Design the plate that holds a test-head fork's slewing ring and hangs it on the lifting arm. Datum: the ring's axis and the plate's front face.

- Front: ring 470 mm across, bore 350 mm kept open for cables, 16 M10 threads on 440 mm, two 8 mm dowels on that circle, level with the axis.
- Rear, top: two hinge lugs centred 220 mm either side, M10 threads 195 and 251 mm up. The hinge axis is 237 mm up.
- Rear, bottom: two jack screws push 180 mm either side, 195 mm down.
- Two posts, 50 mm wide and 180 mm either side, stand 6 mm behind the plate.
- Rear, left side seen from the front: drive block 118 × 92 mm, centred 339 mm out. Its pinion axis is 324 mm out and 15 mm down, with a 40 mm hub passing through, M8 screws on a 62 mm square and two 8 mm dowels, 37 mm above and below the axis.
- Two 24 mm stop bushes on the front at 251 mm radius, 104.5° either side of level, counted from the side away from the drive. Two limit switches on the same radius at 97.7°, each with two M3 screws 22 mm apart.
- Front: pinion guard with two M5 screws, 68 mm from the pinion axis and 70° either side of the line to the ring's axis.
- Rear: junction box with two M4 screws 50 mm apart, centred 90 mm toward the drive and 232 mm down.

Load: 3.6 kN and 2.4 kN m tilting, so about 3 kN at each lug and jack. Indoors, 20 a year.

The ring and stops sit on one flat face and the lugs, jacks and drive block meet the other, so I make it a single plate, routed from both sides in 6061-T6, with the holes following in a jig.

Thickness comes from the lugs. Each pulls 3 kN about 88 mm outside the ring's edge. Over a 100 mm width, 20 mm of plate sees 3,000 × 88 / 6,667 = 40 MPa, which is low for this alloy.

The outline is 480 × 524 mm round the ring and lugs. An ear reaches 400 mm out on one side to back the whole drive block, and slopes into the plate.

The ring's screws go in from the rear, and some lie behind the posts with only 6 mm free. Their heads therefore sink 11 mm, leaving 9 mm of plate under them. A 44 mm hole gives the pinion's hub 2 mm all round.

Dowels locate both the ring and the drive block, so the gear's centre distance doesn't depend on screw clearance. Threads for the stops, limit switches, pinion guard and a junction box are cut in the same plate.

CAD program (CadQuery, mm):

```python
"""Carrier. x across the fork, y up, z = 0 on the face that carries the ring."""

import math
import cadquery as cq

SIDES = (-1, 1)  # near, far
CLEARANCE = {3: 3.4, 4: 4.5, 5: 5.5, 6: 6.6, 8: 9, 10: 11, 12: 13.5, 20: 22}
COUNTERBORE = {3: 6, 6: 11, 8: 14, 10: 18, 12: 20}
PRESS = 0.03
LOCATOR, LOCATOR_DEPTH = (8, 20), 12  # dowels, pressed into one piece and a slip fit in the other
SWITCH_SCREWS = 22
PIVOT_Y = 180
POST_W = 50
HINGE_Z = 1267
SAG_LUG_T = 30
SAG_LUG_SCREWS = (-42, 14)
TWIST_Z, TWIST_LIMIT, TWIST_STOP = 1030, 95, 99  # the switches trip at the limit, before the stop
CARRIER_T = 20
CARRIER_OUTLINE = [(-240, 262), (240, 262), (240, -262), (-240, -262), (-240, -150), (-340, -70), (-400, -70), (-400, 40), (-340, 40), (-240, 130)]
TWIST_BORE = 350
TWIST_OUTER = (440, 16)
TWIST_MODULE = 4
RING_TEETH = 135
PINION_TEETH = 27
PINION_ANGLE = 180 + 360 / RING_TEETH
PINION_AT = tuple(TWIST_MODULE * (RING_TEETH + PINION_TEETH) / 2 * f(math.radians(PINION_ANGLE)) for f in (math.cos, math.sin))
GUARD_R = (60.5, 76)
GUARD_SCREW_ANGLE = 70
ADAPTER = (118, 92, 50)
ADAPTER_SCREWS = 62
ADAPTER_EYE = 44
TWIST_SWITCH_R = 251
JUNCTION_AT = (-90, -232)
JUNCTION_SCREWS = 50
TWIST_BUSH = 24  # one on the gear ring is the flag, and meets two on the carrier


def polar(d, angles, centre=(0, 0)):
    return [(centre[0] + d / 2 * math.cos(a), centre[1] + d / 2 * math.sin(a)) for a in map(math.radians, angles)]


def circle(d, count, start=0):
    return polar(d, [start + 360 * k / count for k in range(count)])


def grid(across, along, centre=(0, 0)):
    """The corners of a rectangle, or a pair where one size is 0."""
    return sorted({(centre[0] + i * across / 2, centre[1] + j * along / 2) for i in SIDES for j in SIDES})


SAG_LUG_Y = PIVOT_Y + POST_W / 2 + SAG_LUG_T / 2
SAG_SCREWS = [(s * SAG_LUG_Y, HINGE_Z - TWIST_Z + z) for s in SIDES for z in SAG_LUG_SCREWS]
BUSH_ANGLE = math.degrees(math.asin(TWIST_BUSH / 2 / TWIST_SWITCH_R))
SWITCH_SCREW_ANGLE = math.degrees(math.atan2(SWITCH_SCREWS / 2, TWIST_SWITCH_R))
TWIST_SWITCHES = polar(
    2 * math.hypot(TWIST_SWITCH_R, SWITCH_SCREWS / 2),
    [s * (TWIST_LIMIT + BUSH_ANGLE) + t * SWITCH_SCREW_ANGLE for s in SIDES for t in SIDES],
)  # the flag's edge trips them
TWIST_STOPS = polar(2 * TWIST_SWITCH_R, [s * (TWIST_STOP + 2 * BUSH_ANGLE) for s in SIDES])
GUARD_SCREWS = polar(sum(GUARD_R), [PINION_ANGLE - 180 + s * GUARD_SCREW_ANGLE for s in SIDES], PINION_AT)
CARRIER_SCREWS = circle(*TWIST_OUTER, 180 / TWIST_OUTER[1])
CARRIER_DOWELS = circle(TWIST_OUTER[0], 2)
ADAPTER_DOWELS = ADAPTER[1] - 18
DOWEL_HOLE = LOCATOR[0] - PRESS

# plate
carrier = (
    cq.Workplane("XY")
    .polyline(CARRIER_OUTLINE)
    .close()
    .extrude(-CARRIER_T)
    .edges("|Z")
    .fillet(12)
    .pushPoints([(0, 0)])
    .hole(TWIST_BORE)
)

# holes from the ring's face
carrier = (
    carrier.pushPoints([PINION_AT])
    .hole(ADAPTER_EYE)
    .pushPoints(CARRIER_SCREWS)
    .hole(CLEARANCE[10])
    .pushPoints(SAG_SCREWS)
    .cboreHole(CLEARANCE[10], COUNTERBORE[10], 11)
    .pushPoints(grid(ADAPTER_SCREWS, ADAPTER_SCREWS, PINION_AT))
    .cboreHole(CLEARANCE[8], COUNTERBORE[8], 9)
    .pushPoints(CARRIER_DOWELS)
    .hole(DOWEL_HOLE, LOCATOR_DEPTH)
    .pushPoints(TWIST_STOPS)
    .hole(8)
    .pushPoints(TWIST_SWITCHES)
    .hole(3, 10)
    .pushPoints(GUARD_SCREWS)
    .hole(5, 10)
)

# counterbores and blind holes from the back, cut upwards
carrier = (
    carrier.copyWorkplane(cq.Workplane("XY", origin=(0, 0, -CARRIER_T)))
    .pushPoints(CARRIER_SCREWS)
    .circle(COUNTERBORE[10] / 2)
    .cutBlind(11)
    .pushPoints(grid(0, ADAPTER_DOWELS, PINION_AT))
    .circle(DOWEL_HOLE / 2)
    .cutBlind(LOCATOR_DEPTH)
    .pushPoints(grid(JUNCTION_SCREWS, 0, JUNCTION_AT))
    .circle(4 / 2)
    .cutBlind(12)
)

result = carrier
```
